The pump cylinder of a lotion dispenser hangs in the bottle's neck. Heights are from the top of the squeezed neck gasket, up positive.

- The gasket lies on a glass rim 19 to 25 mm across. A threaded ring clamps the cylinder from above. Its deck is 1.6 mm thick with a 16.8 mm hole, and its thread leaves 25.5 mm across for the flange.
- A retaining cap snaps over the top, its deck at +9 mm. Its inner ridge, 15.6 mm across, lies from +5 to +6 mm and has a 45 degree upper flank.
- The piston suits a 13 mm bore at mid-stroke. Its lips sweep from −8.3 to −28.3 mm and follow 0.1 mm of change in radius.
- A 12.2 mm disc rests at −45 mm and presses with up to 150 N.
- Below it a 4 mm glass ball shuts the inlet. A bar at −43.8 mm stops it after 1 to 2 mm of lift.
- A soft 6 mm suction tube pushes in from below.
- Air must reach the bottle from above the piston.
- Pressure: 11 bar. Quantity: 200,000 a year.

PP, injection moulded, suits lotion and this quantity. The bore opens upward with 0.5 degrees of draft, which changes its radius by 0.1 mm over the stroke, as much as the lips can follow.

The flange decides the strength. 150 N round the 15.8 mm barrel is 3.0 N/mm, with a 3.1 mm lever to the middle of the glass rim. At 1.6 mm thick that gives 22 MPa, against about 35 MPa that PP bears briefly; 1.2 mm would give 39 MPa. The walls are about 1.2 mm, so 11 bar makes only 6 MPa of hoop stress.

A 2 mm floor, braced by four gussets, carries the disc. Under it a conical seat narrows to a 3 mm throat and gives the ball 1.5 mm of lift. The tube's socket is 10 mm deep and 5.8 mm across, with a small bead that bites into the soft tube.

A 1.5 mm side hole, 4 mm below the flange, stays above the piston and lets air into the bottle. Near the top a 0.35 mm bead catches the cap.

The part in CadQuery (millimetres):

```python
"""Housing. Pump cylinder with the inlet seat. Origin: the underside of the flange."""

from math import radians, sin, tan
import cadquery as cq

WALL, RIB, ROOT_R = 1.2, 1, 0.3  # moulded walls, ribs and inside corners
DRAFT_ANGLE = 0.5
DRAFT = tan(radians(DRAFT_ANGLE))
DECK = 1.6  # flange and decks, which carry the hand and the thread's pull
GRIP = 0.1  # interference a side of the sealing press fits
RING, RING_W = 0.15, 1.2  # the beads that lock those fits
LEAD_IN = 0.4
RIM_Z = 138.5  # the glass rim; all names in _Z are heights above the counter
BARREL_D, BARREL_L, SOCKET_L, TUBE_D = 15.8, 45, 10, 6
FLOOR = 2
GUSSET_H = 7
FLANGE_D, TOP_H, VENT_D, VENT_DOWN = 25.2, 9, 1.5, 4
SNAP, SNAP_UP, SNAP_LAND = 0.35, 6, 1  # bead for the retaining cap
BORE, STROKE = 13, 11  # sweeps 1.46 ml
GASKET_SQUEEZED = 1
CAP_TUBE_L = 16.1
PISTON_WEB = 2
LIP_L = 3.5
BALL_D = 4
BALL_LIFT = 1.5
BALL_ROOM_D = 5.4
SEAT_ANGLE, THROAT_D, THROAT_L = 30, 3, 0.8
HOUSING_Z = RIM_Z + GASKET_SQUEEZED  # underside of the flange
CAP_Z = HOUSING_Z + TOP_H  # underside of the cap's deck
STEM_Z = CAP_Z - CAP_TUBE_L  # upper stop
PISTON_Z = STEM_Z - WALL - LIP_L - PISTON_WEB / 2
LEDGE_Z = HOUSING_Z - BARREL_L
SPRING_Z = LEDGE_Z + WALL
INLET_Z = SPRING_Z - BALL_LIFT - BALL_D / 2
SEAT_SLOPE = tan(radians(SEAT_ANGLE))
SEAT_H = (BALL_ROOM_D - THROAT_D) / 2 / SEAT_SLOPE
THROAT_DROP = BALL_D / 2 / sin(radians(SEAT_ANGLE)) - THROAT_D / 2 / SEAT_SLOPE  # under a ball's centre
TUBE_Z = INLET_Z - THROAT_DROP - THROAT_L


def revolved(*corners):
    """Half section revolved about Z, from corners (r, z) or (r, z, fillet)."""
    points = [c[:2] for c in corners]
    half = cq.Sketch().polygon(points + points[:1])
    for r, z, radius in (c for c in corners if len(c) == 3):
        half = half.reset().vertices(cq.selectors.NearestToPointSelector((r, z, 0))).fillet(radius)
    return cq.Workplane("XZ").placeSketch(half.reset()).revolve(360, (0, 0, 0), (0, 1, 0))


def bore_at(z):
    """Radius of the pump bore at a height; it is nominal at mid-stroke."""
    return BORE / 2 + DRAFT * (z - PISTON_Z + STROKE / 2)


def bead(r, z, height):
    """Corners, going up, of a locking bead on a wall of radius r."""
    return (r, z - RING_W / 2), (r + height, z), (r, z + RING_W / 2)


r, socket, nose = BARREL_D / 2, TUBE_D / 2 - GRIP, TUBE_D / 2 + WALL
room, mouth = BALL_ROOM_D / 2, bore_at(CAP_Z)
floor, stop, lean = -BARREL_L - FLOOR, TUBE_Z - HOUSING_Z, DRAFT * SOCKET_L
throat, end = stop + THROAT_L, stop - SOCKET_L

# Four gussets under the floor
rib = cq.Workplane("YX", origin=(0, 0, floor)).rect(BARREL_D, RIB).extrude(GUSSET_H, taper=1)
gussets = rib.union(rib.rotate((0, 0, 0), (0, 0, 1), 90)).intersect(
    revolved((0, floor), (r - 1.5 * WALL, floor), (socket, floor - GUSSET_H), (0, floor - GUSSET_H))
)

# Nose, barrel and flange
housing = revolved(
    (0, end), (nose - 2 * lean, end), (nose, floor, ROOT_R), (r + DRAFT * floor, floor, WALL),
    (r, 0), (FLANGE_D / 2, 0), (FLANGE_D / 2, DECK), (0, DECK),
).union(gussets)

# Neck, with a pilot for the closure and the bead for the retaining cap
housing = housing.union(revolved(
    (0, DECK), (r + SNAP, DECK), (r + SNAP, 2 * DECK), (r, 2 * DECK + SNAP), (r, SNAP_UP),
    (r + SNAP, SNAP_UP + SNAP), (r + SNAP, SNAP_UP + SNAP_LAND), (r, TOP_H), (0, TOP_H),
))

# Bore, down to the ledge for the disc
housing = housing.cut(revolved(
    (0, -BARREL_L), (bore_at(LEDGE_Z), -BARREL_L), (mouth, TOP_H - WALL),
    (mouth + LEAD_IN, TOP_H), (0, TOP_H),
))

# Taper socket whose bead bites into the soft tube, throat and ball seat
housing = housing.cut(revolved(
    (0, end), (socket + LEAD_IN, end), (socket, end + 2 * LEAD_IN),
    *bead(socket, end + 2 * LEAD_IN + RING_W, -RING / 2), (socket - lean, stop),
    (THROAT_D / 2, stop), (THROAT_D / 2, throat), (room, throat + SEAT_H),
    (room + lean / 2, -BARREL_L), (0, -BARREL_L),
))

# Vent into the bottle, above the piston
housing = housing.cut(
    cq.Workplane("YZ", origin=(0, 0, -VENT_DOWN)).circle(VENT_D / 2).extrude(BARREL_D)
)

result = housing
```
